Background: thick cables leave a robot's turning head through a window and climb to a shoulder motor. A guard already covers the plugs; this part hangs from it and screens the lower cables from behind.

Heights are from the motor's axis, distances sideways from the robot's middle plane:
- The guard's back is flat and upright, with four 6.6 mm holes at 5 mm above and 65 mm below the axis, 450 and 525 mm out. It spans 430 to 545 mm.
- The cables' middle line is 385 mm out at 180 mm below the axis and 380 mm out at 280 mm below. The window's centre is 320 mm below.
- The shoulder's casting stands out to 324 mm.

Needs: cover the cables' middle line between those heights and reach below the window's centre; bear a 50 N push at the foot; no sharp edges. 300 a year.

A flat plate is enough, since the guard's back already stands clear of the cables. It starts 20 mm above the axis, as wide as the guard, and ends 330 mm below, just past the window's centre.

The cables lie further inboard than the guard, so the inner edge slopes in from 430 mm to 345 mm between 90 and 240 mm below the axis. This covers their middle line at both given heights and keeps 21 mm from the shoulder casting.

It is laser-cut from 3 mm DC01 and powder-coated. A 50 N push at the foot acts 265 mm below the lower screws. There the width less two holes gives 153 mm³, so the stress is 87 MPa.

The corners are rounded, because people pass close behind. The laser leaves the edges square, which would miss the need for no sharp edges, so a 0.3 mm chamfer runs round the outline on both sides. It is cut before coating.

CAD program (OpenSCAD, mm):

```openscad
// Guard apron. Hangs from the guard behind the near motor's cables; x runs up, and y is the distance from the robot's middle.

$fn = 96;
eps = 0.01;

CLEAR_6 = 6.6;
GUARD_Z = 90;
GUARD_Y = [430, 545];
GUARD_T = 3;
EDGE_BREAK = 0.3;  // on cut edges that a hand meets
GUARD_SCREWS = [[-42, 450], [-42, 525]];
APRON_FOOT = [-330, 345, 527];
APRON_SCREWS = [for (y = [-65, 5], screw = GUARD_SCREWS) [y, screw[1]]];

inner = GUARD_Y[0];
outer = GUARD_Y[1];
foot = APRON_FOOT[0];
start = APRON_FOOT[1];
end = APRON_FOOT[2];

// Counterclockwise corners [x, y, radius]
CORNERS = [
    [20, inner, 6], [20, outer, 6], [-200, outer, 40], [foot, end, 8],
    [foot, start, 8], [-240, start, 20], [-GUARD_Z, inner, 20]
];

function xy(c) = [c[0], c[1]];
function direction(angle) = [cos(angle), sin(angle)];

// Points of one rounded corner between its neighbours, moved inwards by inset.
function corner_arc(before, p, after, radius, inset) =
    let (
        u = p - before,
        v = after - p,
        turn = atan2(cross(u, v), u * v),
        from = atan2(u[1], u[0]) - 90,
        n1 = direction(from),
        n2 = direction(from + turn),
        r = sign(turn) * radius,  // negative in an inner corner
        centre = p - r * (n1 + n2) / (1 + n1 * n2),
        steps = ceil(abs(turn) / 360 * $fn)
    )
    [for (i = [0 : steps]) centre + (r - inset) * direction(from + turn * i / steps)];

// The outline through rounded corners, moved inwards by inset.
function outline(corners, inset = 0) =
    let (n = len(corners))
    [for (k = [0 : n - 1])
        each corner_arc(xy(corners[(k + n - 1) % n]), xy(corners[k]),
                        xy(corners[(k + 1) % n]), corners[k][2], inset)];

// A plate with both of its outer edges chamfered.
module plate(corners, thickness, edge) {
    levels = [[0, edge], [edge, 0], [thickness - edge, 0], [thickness, edge]];  // [z, inset]
    n = len(outline(corners));
    points = [for (level = levels, p = outline(corners, level[1])) [p[0], p[1], level[0]]];
    sides = [for (i = [0 : len(levels) - 2], j = [0 : n - 1])
        let (
            a = i * n + j,
            b = i * n + (j + 1) % n
        )
        each [[a, a + n, b + n], [a, b + n, b]]];
    bottom = [for (j = [0 : n - 1]) j];
    top = [for (j = [n - 1 : -1 : 0]) (len(levels) - 1) * n + j];
    polyhedron(points, concat([bottom, top], sides), convexity = 4);
}

// Round holes through the plate.
module pierce(points, d) {
    for (p = points)
        translate([p[0], p[1], -eps])
            cylinder(d = d, h = GUARD_T + 2 * eps);
}

difference() {
    plate(CORNERS, GUARD_T, EDGE_BREAK);
    pierce(APRON_SCREWS, CLEAR_6);
}
```
